This pipe takes oil from the pump of a compressor package to a tee, where the flow divides between cooler and bypass. Quantity: 60 a year.

The datum is the centre of the pump's outlet, a weld end of 60.3 mm that faces right. The tee's weld end, also 60.3 mm with a 52.5 mm bore, lies 319 mm to the right and 686 mm to the rear, at the same height, and faces forward. A support leg stands in front of the pipe; its nearest face is 78 mm forward of the outlet's axis.

The pump delivers 150 l/min of hot oil without pause. The line must hold 20.7 bar. Every weld in it is a possible leak, so keep them few.

The two weld ends lie at one height and at right angles, so a single 90° bend joins them. Bent from one length of seamless P355 pipe, the run has only its two end welds. A bought elbow between two straight pieces would make four.

Pipe of 60.3 × 3.9 mm matches the tee's 52.5 mm bore. The oil moves at 0.0025 m³/s / 0.00216 m² = 1.2 m/s, and 20.7 bar stresses the wall to 2.07 × 60.3 / (2 × 3.9) = 16 MPa.

The bend has a 90 mm radius on the centre line, about one and a half diameters. That leaves 229 mm of straight pipe towards the pump and 596 mm towards the tee, enough to grip in the bender and to line up for welding. The pipe passes the support leg with 48 mm to spare.

CAD program (build123d, mm):

```python
"""Pump pipe."""

from collections import namedtuple
from build123d import *

ORIGIN = Vector(0, 0, 0)
CUT = Mode.SUBTRACT
Size = namedtuple("Size", "d wall reach band grip pitch", defaults=(0, 0, 0, 0))
DN50 = Size(60.3, 3.9, 64)
COOLER = Vector(677, 0, 723)
PUMP = Vector(0, 0, 505)
PUMP_Y = 950
PUMP_OUTLET_X = 140
MIXER = Vector(COOLER.X - (COOLER.Z - PUMP.Z), 1700, 740)


def bore_of(size):
    return size.d - 2 * size.wall


class Route(namedtuple("Route", "size points radius")):
    @property
    def start(self):
        return self.points[0]


def route(size, *points, trim=(0, 0), radius=None, frame=ORIGIN):
    """A run through its corners, shortened at each end by what its fittings take up."""
    p = [frame + q for q in points]
    first, last = p[0] + (p[1] - p[0]).normalized() * trim[0], p[-1] + (p[-2] - p[-1]).normalized() * trim[1]
    return Route(size, [first, *p[1:-1], last], radius or round(2 * size.d))


OIL_BEND = 90
PUMP_TEE = Vector(MIXER.X, MIXER.Y, PUMP.Z)
PUMP_RUN = route(DN50, (PUMP_OUTLET_X, PUMP_Y, PUMP.Z), (MIXER.X, PUMP_Y, PUMP.Z), PUMP_TEE, trim=(0, DN50.reach), radius=OIL_BEND)
line = PUMP_RUN

points = [Vector(p) - line.start for p in line.points]
with BuildPart() as part:
    with BuildLine() as path:
        FilletPolyline(*points, radius=line.radius) if len(points) > 2 else Line(*points)
    with BuildSketch(Plane(ORIGIN, z_dir=points[1])):
        Circle(line.size.d / 2)
        if line.size.wall:
            Circle(bore_of(line.size) / 2, mode=CUT)
    sweep(path=path.wire())

result = part.part
```
